Users of a four-jaw lathe chuck bore its top jaws to suit each job. We need the blank.

It sits on a hardened sliding jaw with 1.5 mm x 60 degree serration across the direction of travel. A 14 mm key stands 3.5 mm above the tooth tips and holds two M12 threads, 63.25 and 88.25 mm from the chuck's axis when closed. The slide moves 3.7 mm outward from there.

Requirements:
- Four blanks at 90 degrees must close together without touching, as near the axis as practical.
- Square work up to 80 mm across, gripped from outside with 23.5 kN per jaw at mid-height.
- At 3,600 rpm its own weight reduces the grip, so keep it light.
- Swing no more than 135 mm from the axis when open; height no more than 50 mm.
- Cheap enough to be used up: 1,600 a year with new chucks.

The user has to cut this part with ordinary boring tools, so it stays soft. C45 bar, milled on all sides, does that at low cost.

Width and nose position go together. Four 35 mm wide jaws would meet 17.5 mm from the axis, so the nose starts at 17.75 mm. The bolts then lie 45.5 and 70.5 mm from the nose, which leaves about 35 mm of solid metal ahead of the first counterbore for boring. The jaw is 95 mm long.

The height is 37 mm. Counterbores 22 mm deep sink the bolt heads and leave 15 mm under them, or 10 mm above the key groove. The groove is 14 mm wide and 5 mm deep, so the key locates the jaw sideways without touching the groove's roof.

The teeth run straight across the whole underside. Under 23.5 kN their 30 degree flanks try to lift the jaw with 23.5 x tan 30° = 13.6 kN, which the two M12 bolts hold down easily.

The part in CadQuery (millimetres):

```python
"""Soft jaw.

x runs outward from the nose, which lies 17.75 from the chuck's axis when closed; z runs up from the tooth tips.
"""

from math import radians, tan
import cadquery as cq

SLOT_W = 14  # 8 inch jaw standard
TOOTH_PITCH, TOOTH_ANGLE, TOOTH_TIP, FIRST_GAP = 1.5, 60, 0.25, 1
GAP_W = TOOTH_PITCH - TOOTH_TIP
TOOTH_H = GAP_W / 2 / tan(radians(TOOTH_ANGLE / 2))  # pointed roots
SOFT_L, SOFT_W, SOFT_H, SOFT_GROOVE_H, SOFT_EDGE = 95, 35, 37, 5, 0.7
JAW_BOLT_X = 58
JAW_BOLT_STEP = 25
JAW_CLEAR, JAW_SINK_D, JAW_SINK_H = 13, 19, 22


def tooth_gaps(start, end):
    """The gaps run on past both ends, so that the end teeth have both their flanks."""
    return [start + FIRST_GAP + i * TOOTH_PITCH for i in range(-1, int((end - start) / TOOTH_PITCH) + 1)]


def serration(start, end, z):
    """The vee gaps of a face whose tooth tips lie at z."""
    gap = [(-GAP_W / 2, 0), (0, -TOOTH_H), (GAP_W / 2, 0), (0, TOOTH_H), (-GAP_W / 2, 0)]
    return cq.Sketch().push([(x, z) for x in tooth_gaps(start, end)]).polygon(gap).reset()


jaw = (
    cq.Workplane("XY")
    .box(SOFT_L, SOFT_W, SOFT_H, centered=(False, True, False))
    .edges("|Z")
    .chamfer(SOFT_EDGE)
    .faces(">Z")
    .edges()
    .chamfer(SOFT_EDGE)
)
jaw = jaw.cut(cq.Workplane("XY").box(2 * SOFT_L, SLOT_W, SOFT_GROOVE_H, centered=(True, True, False)))
jaw = (
    jaw.copyWorkplane(cq.Workplane("XY", origin=(JAW_BOLT_X, 0, SOFT_H)))
    .rarray(JAW_BOLT_STEP, 1, 2, 1)
    .cskHole(JAW_SINK_D, JAW_SINK_D + 2 * SOFT_EDGE, 90, depth=JAW_SINK_H)
    .rarray(JAW_BOLT_STEP, 1, 2, 1)
    .hole(JAW_CLEAR)
)
jaw = jaw.cut(cq.Workplane("XZ").placeSketch(serration(0, SOFT_L, 0)).extrude(SOFT_W, both=True))

result = jaw
```
